The two rear casters of a lifting vehicle share one cross beam, which rocks 2.9 degrees each way so that both stay on the floor. Heights are from its pivot, a 20 mm pin in two flanged bushes, 28 outside with 4 mm flanges, between lugs 29 apart. Caster pads, 84 square, lie 200 to each side with their tops 1 below. At 100 to each side a sprung cap, 44 across, presses up from 12 below. Through each cap stands a screw with a 24 mm washer and its head's top 2 below, which is also the end stop. The seat's floor is 42 below. Each caster pushes up with as much as 2.6 kN. Make 300 a year.

The loads lie in or near one upright plane, so a single profile of 20 mm S235 plate does the job. It is laser-cut, with the pivot drilled and reamed. With the bushes' flanges, 20 mm fills the lugs' gap to within 1.

The beam is 69 deep at the pivot, where the 28 bore cuts it, and tapers towards the pads, which are welded under its ends. Over each spring screw a notch 28 wide clears the washer, while the beam rests on the cap at both sides. The notch's roof is 5 above the screw's head and sloped, so that it lands flat at 2.9 degrees.

The notch is also the weakest place, about 35 deep at its inner edge. With the wheel swivelled outward by 22, 2.6 kN x 136 mm gives 88 MPa there.

CAD program (CadQuery, mm):

```python
"""Caster beam, drawn lying flat: x runs across the vehicle from the pivot, y is the height above the floor, with the pivot at y = 95, and z is the plate's thickness."""

from math import cos, radians, tan
import cadquery as cq

FLOOR_GAP = 25
BASE_T = 8
BASE_Z = FLOOR_GAP + BASE_T
ROCKER_T = 20
PIVOT_Z = 95
SWING = 2.9
CASTER_H = 84
PAD_T = 10
BUFFER = (25, 30)
SPRING_ARM = 100
SPRING_SLEEVE = (15, 50)
SPRING_TOP, SPRING_NOTCH = BASE_Z + SPRING_SLEEVE[1], 28
WASHER_T = {4: 1, 5: 1.2, 6: 1.6, 8: 2}
PAD_TOP, BELLY_Z = CASTER_H + PAD_T, BASE_Z + BUFFER[1]


def belly(arm, pivot=0, stop_z=BELLY_Z):
    """A point on the beam's underside or on a notch's roof: the line rises outward from under the pivot, and so lies level at full swing."""
    return pivot + arm, PIVOT_Z - (PIVOT_Z - stop_z) / cos(radians(SWING)) + abs(arm) * tan(radians(SWING))


NOTCH_ROOF = [belly(SPRING_ARM + s * SPRING_NOTCH / 2, 0, SPRING_TOP + WASHER_T[8] + 8) for s in (-1, 1)]  # it lands on the head of the spring's screw
BEAM_HALF = [belly(62), (74, SPRING_TOP), (NOTCH_ROOF[0][0], SPRING_TOP), *NOTCH_ROOF, (NOTCH_ROOF[1][0], SPRING_TOP), (130, SPRING_TOP), (152, PAD_TOP), (226, PAD_TOP), (226, 108), (120, 132)]
BUSH_D = 28


def both_halves(half):
    return [*half, *[(-x, y) for x, y in half[::-1]]]


radii = [10, 0, 0, 6, 6, 0, 4, 10, 0, 8, 60]
outline = both_halves(BEAM_HALF)

beam = cq.Workplane("XY").polyline([belly(0), *outline]).close().extrude(ROCKER_T)
for (x, y), r in zip(outline, [*radii, *radii[::-1]]):
    if r:
        beam = beam.edges(cq.selectors.NearestToPointSelector((x, y, ROCKER_T / 2))).fillet(r)

bush_hole = cq.Workplane("XY").center(0, PIVOT_Z).circle(BUSH_D / 2).extrude(ROCKER_T)

result = beam.cut(bush_hole)
```
